In the base drive of a robot arm, a motor pinion of 20 teeth, module 2.5, turns this gear 152.5 mm away, and the gear turns the hollow input shaft of a reducer. Taking the shaft's flange face as zero and up as positive, the flange is Ø130 with eight M6 threads on Ø112, the shaft above it is Ø79.98 up to +19 and Ø80.012 from there on, where the bearing is pressed on, a ball bearing's inner ring (80 × 100) must be stood off at +19, the pinion's teeth run from −11 to +15, the reducer's case ends at −22 and the housing's roof is at +28, but within Ø128, round the bearing, it comes down to +19. It passes up to 187 N m at 580 rpm in grease, must run quietly for two shifts a day, and 150 are needed a year.

The centre distance fixes the teeth: 2 × 152.5 / 2.5 − 20 = 102. At 580 rpm the pitch line runs at 7.7 m/s, and 187 N m makes a tooth force of 187 / 0.1275 = 1,470 N. That is light for the size, so wear and noise decide. I use 16MnCr5, turned from a ring, hobbed and case hardened, with the bore ground to Ø80 afterwards, and then the flanks, so that the teeth run true to the shaft. The bearing's seat, which the gear has to pass, is 0.012 mm larger than the bore, so the gear goes on warm: from 20 to 80 °C its bore grows by 80 × 0.0000115 × 60 = 0.055 mm.

The teeth are 24 wide, from −10 to +14, so the pinion overlaps them by 1 mm at each side. A solid disc that thick would run into the shaft's flange. The web is 14 thick, and the rim hangs 10 mm below it round the flange, with about 8 mm of steel under the teeth. The eight screw heads sink 7 mm into the web and leave 7 mm under them. A short collar of Ø86 rises to +19 and carries the bearing's inner ring, which saves a loose spacer.

CAD program (build123d, mm):

```python
"""J1 centre gear. z counts up from the floor under the robot; the shaft's flange face, the brief's zero, is at z = 294."""

import math
from functools import cache
from typing import NamedTuple
from build123d import *

PITCH = {3: 0.5, 4: 0.7, 5: 0.8, 6: 1, 8: 1.25, 10: 1.5, 12: 1.75, 16: 2}
TAP_DRILL = {3: 2.5, 4: 3.3, 5: 4.2, 6: 5, 8: 6.8, 10: 8.5, 12: 10.2, 16: 14}
CLEARANCE = {3: 3.4, 4: 4.5, 5: 5.5, 6: 6.6, 8: 9, 10: 11, 12: 13.5, 16: 17.5}
COUNTERBORE = {4: 8, 5: 9.5, 6: 11, 8: 14, 10: 17.5, 12: 20, 16: 26}
WASHER = {10: (10.5, 20, 2), 12: (13, 24, 2.5)}  # ISO 7089: bore, outside, thickness
LEAD_IN = 0.6  # chamfer of bores and spigots
SLIP = 0.02
FLIP = Rot(180, 0, 0)


def polar(radius, angle):
    return radius * math.cos(math.radians(angle)), radius * math.sin(math.radians(angle))


def circle(d, count, start=0):
    return tuple(polar(d / 2, start + 360 * k / count) for k in range(count))


class Holes(NamedTuple):
    """Like holes along the z of a frame, from the face z to the level `to`.
    kind: drill, flat (flat bottom), ream, tap (blind), through (tapped through) or bore (a seat with a lead-in)."""
    kind: str
    d: float
    at: list
    z: float
    to: float
    frame: Location = Location()

    @property
    def depth(self):
        return abs(self.z - self.to)

    def places(self):
        return [self.frame * Pos(x, y, self.z) * (FLIP if self.to > self.z else Location()) for x, y in self.at]

    def from_behind(self):
        return self._replace(z=self.to, to=self.z)

    def threads(self):
        return [{"male": False, "d": self.d, "pitch": PITCH[self.d], "from": p.position, "to": (p * Pos(0, 0, -self.depth)).position} for p in self.places()]


class Bolts(NamedTuple):
    """Socket screws along z: their heads, or the washers under them, bear at `head`, and their thread takes hold at `joint`."""
    size: int
    length: int
    at: list
    head: float
    joint: float
    washer: bool = False

    @property
    def way(self):
        return 1 if self.head > self.joint else -1

    @property
    def lift(self):
        return WASHER[self.size][2] if self.washer else 0

    def clear(self, frame=Location(), to=None):
        return Holes("drill", CLEARANCE[self.size], self.at, self.head, self.joint if to is None else to, frame)

    def seat(self, face, frame=Location()):
        return Holes("flat", WASHER[self.size][1] + 1 if self.washer else COUNTERBORE[self.size], self.at, face, self.head, frame)

    def tapped(self, frame=Location(), through=None):
        end = self.head - self.way * math.ceil(self.length - self.lift + 1.5 * PITCH[self.size])
        return Holes("tap" if through is None else "through", self.size, self.at, self.joint, end if through is None else through, frame)


class Ring(NamedTuple):
    """A ball bearing or a shaft seal, standing on z."""
    bore: float
    outside: float
    width: float
    z: float

    @property
    def top(self):
        return self.z + self.width

    @property
    def seat(self):
        """The radius of its shaft: k5 to m5."""
        return self.bore / 2 + (0.006 if self.bore > 10 else 0.005)

    @property
    def housing(self):
        """The diameter of its bore: K7."""
        return self.outside - 0.01

    @property
    def sliding(self):
        """The diameter of a bore that it slides in: G6."""
        return self.outside + SLIP


J1_MODULE = 2.5
J1_GEAR_TEETH = 102
BACKLASH = 0.03
J1_TEETH, J1_GEAR_WEB, J1_GEAR_RIM = (284, 308), 294, 232
J1_GEAR_BEARING = Ring(80, 100, 10, 313)
J1_GEAR = Bolts(6, 20, circle(112, 8), 301, J1_GEAR_WEB)
J1_GEAR_TIP = J1_MODULE * (J1_GEAR_TEETH + 2) / 2
J1_GEAR_SECTION = [
    (J1_GEAR_BEARING.bore / 2, J1_GEAR_WEB, LEAD_IN), (J1_GEAR_RIM / 2, J1_GEAR_WEB, 1.5), (J1_GEAR_RIM / 2, J1_TEETH[0], LEAD_IN), (J1_GEAR_TIP, J1_TEETH[0]),
    (J1_GEAR_TIP, J1_TEETH[1]), (J1_GEAR_BEARING.bore / 2 + 3, J1_TEETH[1]), (J1_GEAR_BEARING.bore / 2 + 3, J1_GEAR_BEARING.z), (J1_GEAR_BEARING.bore / 2, J1_GEAR_BEARING.z, LEAD_IN)]


def chamfered(points):
    """The corners of a section, with each third number turned into a chamfer."""
    out = []
    for before, corner, after in zip(points[-1:] + points[:-1], points, points[1:] + points[:1]):
        if len(corner) == 2:
            out.append(corner)
            continue
        for other in (before, after):
            share = corner[2] / math.dist(corner[:2], other[:2])
            out.append(tuple(c + (o - c) * share for c, o in zip(corner[:2], other[:2])))
    return out


def rounded(points):
    """A polygon; a third number is the radius of that corner."""
    flat = [p[:2] for p in points]
    area = sum(a[0] * b[1] - a[1] * b[0] for a, b in zip(flat, flat[1:] + flat[:1]))
    with BuildSketch() as sketch:
        Polygon(*(flat if area > 0 else flat[::-1]), align=None)
        for x, y, radius in (p for p in points if len(p) == 3):
            fillet(sketch.vertices().sort_by_distance((x, y, 0))[0], radius)
    return sketch.sketch


def turned(points):
    return Plane.XZ * rounded(chamfered(points))


def involute_gear(module, teeth):
    """A 20 degree spur gear with a tooth on +x; each flank is the arc through three points of its involute."""
    pitch, angle = module * teeth / 2, math.radians(20)
    base, root, tip = pitch * math.cos(angle), pitch - 1.25 * module, pitch + module
    half = module * (math.pi / 2 - BACKLASH) / 2 / pitch + math.tan(angle) - angle
    low, gap = max(base, pitch - 1.1 * module), 180 / teeth
    flank = [(r, math.degrees(half - math.tan(math.acos(base / r)) + math.acos(base / r))) for r in (low, pitch, tip)]
    with BuildLine() as tooth:
        ThreePointArc(*(polar(r, -a) for r, a in flank))
        ThreePointArc(polar(tip, -flank[2][1]), (tip, 0), polar(tip, flank[2][1]))
        ThreePointArc(*(polar(r, a) for r, a in flank[::-1]))
        ThreePointArc(polar(low, flank[0][1]), polar(root, gap), polar(low, 2 * gap - flank[0][1]))
    return Face(Wire([Rot(0, 0, 2 * gap * k) * edge for k in range(teeth) for edge in tooth.edges()]))


def cut_teeth(module, teeth, span):
    blank = Face(Wire.make_circle(module * (teeth + 4) / 2), [involute_gear(module, teeth).outer_wire()])
    extrude(Pos(0, 0, span[0]) * blank, amount=span[1] - span[0], dir=(0, 0, 1), mode=Mode.SUBTRACT)


@cache
def hole_shape(kind, d, depth):
    """The room that one hole takes, from z = 0 down. Threads are plain, over a tap drill that runs two pitches on."""
    wall = [(d / 2, 0), (d / 2, -depth)]
    if kind == "bore":
        wall = [(d / 2 + LEAD_IN, 0), (d / 2, -LEAD_IN), (d / 2, -depth)]
    if kind == "tap":
        wall += [(TAP_DRILL[d] / 2, -depth), (TAP_DRILL[d] / 2, -depth - 2 * PITCH[d])]
    with BuildPart() as hole:
        revolve(turned([(0, 0), *wall, (0, wall[-1][1])]), Axis.Z)
    return hole.part


def drill(*groups):
    for holes in groups:
        with Locations(*holes.places()):
            add(hole_shape(holes.kind, holes.d, holes.depth), mode=Mode.SUBTRACT)


with BuildPart() as gear:
    revolve(turned(J1_GEAR_SECTION), Axis.Z)
    drill(J1_GEAR.seat(J1_TEETH[1]), J1_GEAR.clear())
    cut_teeth(J1_MODULE, J1_GEAR_TEETH, J1_TEETH)

result = gear.part
```
